In a cycloidal reducer this part turns with the input shaft and swings two toothed discs in opposite directions.

Datum: the face of the front end plate.

- End plates: faces at 0 and 21.7; the part fills the space between them.
- Shaft: 17.02 mm, with a 5 mm wide key, 18 long, standing 2 mm proud.
- Discs: 10 thick, with 40.02 bores, centred at depths 5.05 and 16.65. Their axes lie 2.5 mm off the shaft, 180° apart.
- Each disc runs on a roller and cage set, 28 inside, 40 outside, 10 wide, whose rollers touch this part directly. The two sets must not rub on each other.
- Load: 1.9 kN on each disc at rated torque, 5.7 kN at peak, in opposite directions. Shaft torque peaks at 21.5 N m.
- Speed: up to 3,000 rpm, in grease.
- Quantity: 3,000 a year.

Rollers run straight on the cams, so the part is bearing steel, turned, hardened and ground. Both 28 mm cams and the flange between them are one piece, which fixes the half turn between the discs for good.

The flange is 38 across and 1.5 thick. It fits the 1.6 mm gap between the discs and keeps the roller sets apart. Each cam is 10.1 wide, which leaves a set 0.1 of end play.

The bore is 17, so the shaft grips with 0.02 of interference. That gives about 78 MPa and holds some 90 N m, four times the peak. The key only sets the angle.

The same grip swells the cams by 2 × 78 × 17² × 28 / (210,000 × (28² - 17²)) = 0.012 mm. The rollers have 40.02 - 40 = 0.02 of play, so cams ground to a plain 28 would leave only 0.008, and a cam some 20 °C warmer than its disc would use that up. The cams are therefore ground to 27.988 before the part is pressed on the shaft, where they grow to 28 and leave the rollers their 0.02.

The keyway lies at right angles to the throw. There it leaves 2.1 mm of wall at worst. In line with the throw, one cam would keep less than 0.7. The thinnest plain wall is 14 - 2.5 - 8.5 = 3 mm.

CAD program (build123d, mm):

```python
"""Eccentric."""

from build123d import *

SLIP = 0.02  # play of a seat or a key
LEAD_IN = 0.5
PILOT_BEARING = (17, 30, 7)  # 6903
KEY_SIZE = {8: (7, 4, 3.3), 5: (5, 3, 2.3)}  # DIN 6885 by width: height, depth in the shaft, depth in the hub
THROW = 2.5
DISC_T = 10
SPACER_T = 1.5
CAM_D, CAM_W, CAM_FLANGE_D = 28, DISC_T + 0.1, 38
CAM_SWELL = 0.012  # the press on the shaft swells the cams to CAM_D, so they are ground small
ECCENTRIC_L = 2 * CAM_W + SPACER_T
CAM_KEY_W = 5


def contour(points, bore=False):
    """The (radius, z) corners of a turned contour, with its chamfers worked in."""
    line = [Vector(p[0] / 2, p[1]) for p in points]
    face = Vector(1 if bore else -1, 0)
    around = [line[0] + face, *line, line[-1] + face]
    corners = []
    for before, corner, after, (_, _, *edge) in zip(around, line, around[2:], points):
        corners += [corner + (v - corner).normalized() * edge[0] for v in (before, after)] if edge else [corner]
    return [(c.X, c.Y) for c in corners]


def section(outside, bore=None, radius=0):
    """The half section of a turned shape, to revolve about z; radius rounds all its corners."""
    bore = bore or [(0, outside[0][1]), (0, outside[-1][1])]
    corners = list(dict.fromkeys(contour(outside) + contour(bore, True)[::-1]))
    with BuildSketch(Plane.XZ) as half:
        with BuildLine():
            Polyline(*corners, close=True)
        make_face()
        if radius:
            fillet(half.vertices(), radius)
    return half.sketch


def hub_keyway(bore, width):
    with BuildSketch() as slot:
        Rectangle(bore / 2 + KEY_SIZE[width][2], width + SLIP, align=(Align.MIN, Align.CENTER))
    return slot.sketch


FLIP = Rot(180, 0, 0)
CAM_OUTSIDE = [(CAM_D - CAM_SWELL, 0, LEAD_IN), (CAM_D - CAM_SWELL, CAM_W)]

with BuildPart() as eccentric:
    with Locations((0, 0, ECCENTRIC_L / 2)):
        Cylinder(CAM_FLANGE_D / 2, SPACER_T)
    cam = revolve(section(CAM_OUTSIDE), Axis.Z, mode=Mode.PRIVATE)
    add(Pos(0, THROW, 0) * cam)
    add(Pos(0, -THROW, ECCENTRIC_L) * FLIP * cam)
    Hole(PILOT_BEARING[0] / 2)
    chamfer([e for e in eccentric.edges().filter_by(GeomType.CIRCLE) if e.radius < CAM_D / 3], LEAD_IN)
    extrude(hub_keyway(PILOT_BEARING[0], CAM_KEY_W), amount=ECCENTRIC_L, mode=Mode.SUBTRACT)

result = eccentric.part
```
